Each folding arm of a small quadcopter is held open or shut by a sprung plunger that runs on a fixed cam. Heights are from the floor of its pocket in the arm.

- The pocket is 2.45 x 4.05 mm at its floor and open above. Its walls lean outward by 0.6 degrees, and the two that take a sideways push are at least 8.3 mm high.
- A coil spring, 2.2 mm across, stands on the floor in the middle. With the arm open it must be 8.5 mm long, where it gives 8 N.
- The plunger's tip is then 10.9 mm up. It is pushed down by at most 1.6 mm, against up to 13.5 N.
- The cam is a greased ABS rib, 2.6 mm wide, lying across the pocket's long side. Its flanks lean by up to 44 degrees to the plunger, so they also push it sideways.
- It must slide for the toy's life without sticking; 400,000 a year.

Sideways push on a short plunger makes it tilt and jam, yet the spring already fills the pocket's height. So I fork it: two legs, 0.8 mm thick, straddle the spring and guide the plunger beside it instead of above it.

The head is 10.9 - 8.5 = 2.4 mm high, which sets the spring's length. The legs go on down for 6.6 mm, 9 mm in all, and stop 1.9 mm above the floor: 1.6 mm for the stroke and 0.3 mm to spare. The section of 2.3 x 3.9 mm leaves 0.15 mm of play at the pocket's floor and about 0.32 mm at the top of its 8.3 mm wall, and the 2.3 mm slot clears the spring.

The nose is a half cylinder of 1.15 mm radius. It touches the rib along a line 2.6 mm wide, where a ball would touch at a point and dig in.

Acetal slides well on greased ABS and on the arm. It is moulded lying down, so the parting runs along its middle and the fork needs no slide.

CAD program (OpenSCAD, mm):

```openscad
// Detent plunger, nose up. z = 0 is at the feet of its legs, 1.9 mm above the pocket's floor when the arm is open.

$fn = 96;

PLUNGER_D = 2.3;
PLUNGER_W = 3.9;
PLUNGER_L = 9;
PLUNGER_HEAD = 2.4;
PLUNGER_LEG = 0.8;  // the legs straddle the spring and give 6 mm of guide
CHAMFER = 0.2;
eps = 0.01;

module box_min_z(size) {
    translate([-size.x / 2, -size.y / 2, 0])
        cube(size);
}

module plunger() {
    shoulder = PLUNGER_L - PLUNGER_D / 2;

    difference() {
        hull() {
            // round nose
            translate([0, 0, shoulder])
                rotate([90, 0, 0])
                    cylinder(d = PLUNGER_D, h = PLUNGER_W, center = true);
            // body, chamfered around its foot
            translate([0, 0, CHAMFER])
                box_min_z([PLUNGER_D, PLUNGER_W, shoulder - CHAMFER]);
            box_min_z([PLUNGER_D - 2 * CHAMFER, PLUNGER_W - 2 * CHAMFER, shoulder]);
        }
        // gap between the legs
        translate([0, 0, -eps])
            box_min_z([2 * PLUNGER_D, PLUNGER_W - 2 * PLUNGER_LEG, PLUNGER_L - PLUNGER_HEAD + eps]);
    }
}

plunger();
```
